The drive to a robot's tool flange uses the same spur gear at two places, so 6,000 are needed a year. Both mates are module 2, 20° pressure angle and 14 mm wide:
- just ahead of the elbow's axis, a 36-tooth pinion at 96 mm between axes;
- in the wrist, a 48-tooth gear at 108 mm.

At both places the gear is pressed onto a 17.01 mm shaft with a 5 mm key, against a spacer tube 21.3 mm across. From the spacer's face there is 16 mm of free length, and the housing leaves 128 mm of diameter. The mates' teeth start level with the spacer's face.

The worst torque is 35 N m, in both directions, at about 2,100 rpm in grease. Flank play is 0.16 mm for each pair, half on this gear. It must come off its shaft again in service, when only the face away from the spacer can be reached. Round the spacer, the gap behind the gear is 4 mm at the elbow and 10 mm in the wrist.

Both meshes ask for the same wheel: 96 − 36 = 60 teeth, and 108 − 48 = 60. It is 124 mm across the tips, which leaves 2 mm all round in the housing.

Since only 16 mm of length is free, there is no room for a hub. The gear is a plain disc, 14 thick like its mates. The bore is ground to 16.99, so it grips the shaft with 0.02 mm. That gives a pressure of about 120 N/mm², which at a friction of 0.1 holds some 60 N m, so the grip carries the 35 N m. The broached 5 mm keyway is 0.06 mm wider than its key and is only a reserve: on the key alone, the teeth would rock by some 0.4 mm.

A pressed disc with one free face offers nothing to pull on. Four 14 mm holes on a 56 mm circle let a puller reach through and grip the far side. Its toes must be no more than 3.5 mm thick, to enter the 4 mm gap at the elbow. The holes are turned 45° from the keyway, so that none lies in line with it.

The tooth force is modest, 35 / 0.06 = 580 N. I make the gear of 16MnCr5, hobbed, case-hardened and honed, for wear and small play.

CAD program (CadQuery, mm):

```python
"""J6 gear."""

import math
import cadquery as cq

PRESS = 0.02  # interference of a ground seat
KEY_PLAY = 0.06  # of a key in its hub, D10
KEY = 5
KEYWAY_DEPTH = 2.3  # DIN 6885
BACKLASH = 0.08
CHAMFER = 0.5
SMALL_BORE = 17 - PRESS / 2

MODULE = 2
TEETH = 60
WIDTH = 14
PULLER_PCD = 56
PULLER_HOLE = 14


def polar(radius, angle):
    return radius * math.cos(math.radians(angle)), radius * math.sin(math.radians(angle))


def half_tooth(module, teeth, radius, backlash, angle=20):
    """Half the angle, in degrees, that an involute tooth takes at a radius."""
    pitch, pressure = module * teeth / 2, math.radians(angle)
    here = math.acos(min(1, pitch * math.cos(pressure) / radius))
    return math.degrees((math.pi * module - backlash) / (4 * pitch) + math.tan(pressure) - pressure - math.tan(here) + here)


def gear_outline(module, teeth):
    """The closed outline of the teeth, with flanks as arcs through root, pitch and tip."""
    pitch, step = module * teeth / 2, 360 / teeth
    radii = (pitch - 1.25 * module, pitch, pitch + module)
    halves = [half_tooth(module, teeth, r, BACKLASH * module) for r in radii]
    sketch = cq.Workplane("XY")
    for k in range(teeth):
        rising = [polar(r, k * step - half) for r, half in zip(radii, halves)]
        falling = [polar(r, k * step + half) for r, half in zip(radii, halves)]
        sketch = sketch.lineTo(*rising[0]) if k else sketch.moveTo(*rising[0])
        sketch = (
            sketch.threePointArc(rising[1], rising[2])
            .lineTo(*falling[2])
            .threePointArc(falling[1], falling[0])
        )
    return sketch.close()


blank = (
    gear_outline(MODULE, TEETH)
    .extrude(WIDTH)
    .faces(">Z")
    .workplane(origin=(0, 0, 0))
    .hole(SMALL_BORE)
    .edges(cq.selectors.RadiusNthSelector(0))
    .chamfer(CHAMFER)
)

keyway = cq.Workplane("XY").box(
    SMALL_BORE / 2 + KEYWAY_DEPTH, KEY + KEY_PLAY, WIDTH, centered=(False, True, False)
)

result = (
    blank.cut(keyway)
    .faces(">Z")
    .workplane(origin=(0, 0, 0))
    .polarArray(PULLER_PCD / 2, 45, 360, 4)
    .hole(PULLER_HOLE)
)
```
